One axis of a CubeSat must soak up a kick of 2.3 mN m s when a payload is ejected. The motor is chosen and runs between 3,500 and 12,900 rpm; you design the rotor mass that goes on it. Quantity: two a year.

Datum is the flat end of the motor's turning bell, 8.2 mm across.

- Behind it the bell widens to 14 mm at 1.9 mm and keeps that size to 8.4 mm. The fixed base begins at 8.9 mm.
- A 1.5 mm shaft stands 1.5 mm out of the end.
- The end has four M2 threads on a 5 mm circle, 2.6 mm deep.
- Fixed parts leave a swept radius of 13.5 mm, and 5 mm ahead of the bell's end for everything, screw heads included.

Keep a fifth in hand on the stored momentum. Launch is 42 g, so don't add mass that stores little.

The speed band is 984 rad/s, so 2.3 mN m s plus a fifth needs 2.8 kg mm². Mass stores most at a large radius, and the space round the bell is free, so the wheel is a cup turned over the motor.

In brass, 25 mm across and 10 mm long, it has 3.0 kg mm² and stores 3.0 mN m s for about 31 g. It clears the 13.5 mm limit by 1 mm. At full speed the rim runs at 17 m/s, and its hoop stress is only about 8,500 × 17² = 2.5 MPa.

The 14.05 mm bore centres on the bell and stops 0.9 mm short of the base. Inside, a taper follows the bell's shoulder. The 2 mm web has four 2.1 mm holes, but neighbouring M2 heads would overlap, so two opposite screws hold it. C360 turns cleanly from bar.

The bore's 0.05 mm of play can leave the wheel 0.025 mm off centre, which at full speed shakes the bearings with 0.031 × 0.000025 × 1,351² = 1.4 N. So balance it on its own motor, with the screws tight, by drilling shallow spots near the rim of its front face.

The model, in build123d:

```python
"""Large flywheel."""

from build123d import *

LEAD_IN = 0.3
WHEEL_L = 10
WHEEL_WEB = 2
WHEEL_BORE = 14.05
WHEEL_SEAT = 9
WHEEL_TAPER = 1.6
WHEEL_PCD, WHEEL_HOLE, WHEEL_EYE = 5, 2.1, 1.6
LARGE_WHEEL_D = 25  # it stores 3 mN m s over its band of speed, and so takes the ejector's kick
DOWN = (Align.CENTER, Align.CENTER, Align.MAX)


def bore(d, depth, lead_in=0):
    """A round hole, down from each place in hand."""
    Cylinder(d / 2, depth, align=DOWN, mode=Mode.SUBTRACT)
    if lead_in:
        Cone(d / 2, d / 2 + lead_in, lead_in, align=DOWN, mode=Mode.SUBTRACT)


def on(z, points):
    return Locations(*[(x, y, z) for x, y in points])


WHEEL_SCREWS = [tuple(Vector(WHEEL_PCD / 2, 0).rotate(Axis.Z, 90 * k))[:2] for k in range(4)]
WHEEL_MOUTH = WHEEL_WEB - WHEEL_L
WHEEL_INSIDE = [(WHEEL_BORE / 2 + LEAD_IN, WHEEL_MOUTH), (WHEEL_BORE / 2, WHEEL_MOUTH + LEAD_IN), (WHEEL_BORE / 2, -WHEEL_TAPER), (WHEEL_SEAT / 2, 0)]


def wheel_outside(d):
    return [(d / 2 - LEAD_IN, WHEEL_MOUTH), (d / 2, WHEEL_MOUTH + LEAD_IN), (d / 2, WHEEL_WEB - LEAD_IN), (d / 2 - LEAD_IN, WHEEL_WEB)]


d = LARGE_WHEEL_D

with BuildPart() as wheel:
    with BuildSketch(Plane.XZ):
        Polygon((WHEEL_EYE / 2, 0), *WHEEL_INSIDE[::-1], *wheel_outside(d), (WHEEL_EYE / 2, WHEEL_WEB), align=None)
    revolve(axis=Axis.Z)
    with on(WHEEL_WEB, WHEEL_SCREWS):
        bore(WHEEL_HOLE, WHEEL_WEB)

result = wheel.part
```
